On the input shaft of a robot's shoulder gear, a ring must pass the clamping force of an M3 end screw, about 1 kN, from a small ball bearing to the hub of the gear's wave generator. The shaft's end is 6 mm in diameter. The hub's face is the datum: it has an 8 mm bore and lies at the bottom of a recess 13 mm wide and 2 mm deep. The bearing's near face must stand 4.5 mm from it; its inner ring is 8.2 mm across, and the outer ring, which starts just outside that, stands still while the shaft turns at up to 1,500 rpm. Five are needed a year.

The two ends need different diameters. At the hub the ring must reach well past the 8 mm bore, or it would bear on a thin edge. At the bearing it may touch nothing outside 8.2 mm, or it would rub on the standing outer ring.

So I turn a stepped ring, 4.5 mm long. Its foot is 11 mm across, which bears on the hub's face and leaves 1 mm all round in the recess. The last millimetre narrows to a 7.8 mm nose, so the wide part keeps that millimetre from the outer ring. The bore is 6.1 mm and slides over the shaft's end.

The nose doesn't use the full 8.2 mm. The bore's 0.1 mm of play lets the ring sit 0.05 mm off centre, and an 8.2 mm nose would then reach that far past the inner ring's edge and could rub on the outer ring. A nose of 7.8 mm leaves 0.15 mm at the worst side for the turning tolerance.

The nose is the weakest place: 1,000 N on 18.6 mm² is 54 MPa. Stainless 303 takes that easily, turns cleanly and doesn't rust inside the gear. Length and square ends matter most, since they set the bearing's place.

The part in OpenSCAD (millimetres):

```openscad
// Shoulder spacer.

$fn = 96;

bearing_bore = 6;  // 686 bearing
inner_ring = 8.2;
wave_hub = 4;
end_float = 0.5;
shoulder_spacer_l = wave_hub + end_float;

length = shoulder_spacer_l;

bore = bearing_bore / 2 + 0.05;
nose = inner_ring / 2 - 0.2;  // the nose stays within the inner ring, though the bore has play

rotate_extrude()
    polygon([
        [bore, 0],
        [5.2, 0],
        [5.5, 0.3],
        [5.5, length - 1],
        [nose, length - 1],
        [nose, length],
        [bore, length]
    ]);
```
